The tyre of a small robot's driven wheel has to grip smooth classroom floors and climb 1 mm tape edges and joints.

- The axle is 26 mm above the floor.
- The rim is a hard plastic drum, 16.5 mm wide. It measures 48.1 mm across at its inner edge and 47.7 mm towards its outer face, where the corner is rounded to about 2 mm.
- A trim ring of 35 mm diameter sits in the rim's outer face. The rim's rounded recess mouth around it should be hidden.
- Each wheel carries 1.1 N in normal running and 5 N at most.
- Climbing the step takes a friction coefficient of 0.29.
- The tyre must come off by hand for replacement, so adhesive is unwelcome.
- It should look like a vehicle's tyre.

Natural rubber grips a smooth floor with a coefficient well above the 0.29 needed. It also stretches enough to be fitted by hand. The bore is 47.2 mm, so the rim stretches it by 1 to 2% and friction holds it with no adhesive.

A 1.5 mm sidewall turns in over the rim's outer face to a diameter of 35.2 mm. It hides the recess mouth, leaves 0.12 mm around the trim and stops the tyre from creeping inward along the rim.

The running face is crowned by 0.5 mm, so the wheel rolls on its middle and the contact point stays defined. The rubber is 2.4 mm thick there. The tread has two ring grooves and 44 pairs of swept grooves, ending as notches in the shoulders, with fine cuts across them. They are only 0.5 mm deep, so 1.9 mm remains under them at the crown, and the soft rubber strips out of the mould.

The part in build123d (millimetres):

```python
"""Tyre."""

import math
from build123d import *

WHEEL_D, WHEEL_W = 52, 18
TYRE_T, SIDEWALL_T, CROWN = 2.4, 1.5, 0.5
SHOULDER_R, EDGE_R, BEAD_R = 2.2, 1.3, 0.8
TREAD_COUNT, TREAD_DEPTH, GROOVE_W = 44, 0.5, 0.55
RING_GROOVES = (8, 9.6)
TREAD_SWEEP, TREAD_START, TREAD_KNEE = 10, 1.7, 5.8
SIPE_W, SIPE_SWEEP, SIPE_START, SIPE_END = 0.4, 5, 3.8, 7
TRIM_D = 35
TRIM_PLAY = 0.12
RIM_TOP = WHEEL_W - SIDEWALL_T
DOWN = (Align.CENTER, Align.CENTER, Align.MAX)


def tyre_section(under):
    """The tyre's half section, its running face `under` below the tread."""
    edge, bore = WHEEL_D / 2 - CROWN - under, WHEEL_D / 2 - TYRE_T
    top, lip = WHEEL_W - under, TRIM_D / 2 + TRIM_PLAY
    with BuildSketch(Plane.XZ) as half:
        with BuildLine():
            Polyline((edge, top), (lip, top), (lip, RIM_TOP), (bore, RIM_TOP), (bore, 0), (edge, 0))
            ThreePointArc((edge, 0), (edge + CROWN, WHEEL_W / 2), (edge, top))
        make_face()
        for corner, radius in (((edge, top), SHOULDER_R - under), ((edge, 0), EDGE_R - under), ((bore, RIM_TOP), BEAD_R)):
            fillet(half.vertices().sort_by_distance(corner)[0], radius)
    return half.sketch


def tread_grooves():
    """One pair of swept grooves, each of which ends as a notch in its shoulder, and the sipes that cross them."""
    middle, inner = sum(RING_GROOVES) / 2, WHEEL_D / 2 - CROWN - SHOULDER_R
    slant = GROOVE_W * math.hypot(1, TREAD_SWEEP / (TREAD_KNEE - TREAD_START))
    sipe = SIPE_W * math.hypot(1, SIPE_SWEEP / (SIPE_END - SIPE_START))
    with BuildPart() as grooves:
        with BuildSketch(Plane.YZ.offset(inner)):
            for side in (-1, 1):
                start, knee, edge = middle + side * TREAD_START, middle + side * TREAD_KNEE, (WHEEL_W + side * (WHEEL_W + 2)) / 2
                with BuildLine():
                    Polyline((-TREAD_SWEEP, start), (slant - TREAD_SWEEP, start), (GROOVE_W, knee - side * GROOVE_W / 2),
                             (GROOVE_W, edge), (0, edge), (0, knee), close=True)
                make_face()
                with BuildLine():
                    Polyline((0, middle + side * SIPE_START), (-SIPE_SWEEP, middle + side * SIPE_END),
                             (-SIPE_SWEEP - sipe, middle + side * SIPE_END), (-sipe, middle + side * SIPE_START), close=True)
                make_face()
        extrude(amount=2 * SHOULDER_R, dir=(1, 0, 0))
        revolve(tyre_section(TREAD_DEPTH), mode=Mode.SUBTRACT)
        with Locations((0, 0, RIM_TOP + TREAD_DEPTH / 2)):
            Cylinder(WHEEL_D / 2 - TYRE_T + TREAD_DEPTH, 2 * WHEEL_W, align=DOWN, mode=Mode.SUBTRACT)
    return grooves.part


grooves = tread_grooves()
floor, shoulder = WHEEL_D / 2 - TREAD_DEPTH, WHEEL_D / 2 - CROWN - SHOULDER_R - GROOVE_W
with BuildPart() as tyre:
    revolve(tyre_section(0))
    with BuildSketch(Plane.XZ):
        with Locations(*[(floor, z) for z in RING_GROOVES]):
            Rectangle(TYRE_T, GROOVE_W, align=(Align.MIN, Align.CENTER))
        with Locations((shoulder, WHEEL_W)):
            Rectangle(GROOVE_W, TREAD_DEPTH)
    revolve(mode=Mode.SUBTRACT)
    with PolarLocations(0, TREAD_COUNT):
        add(grooves, mode=Mode.SUBTRACT)

result = tyre.part
```
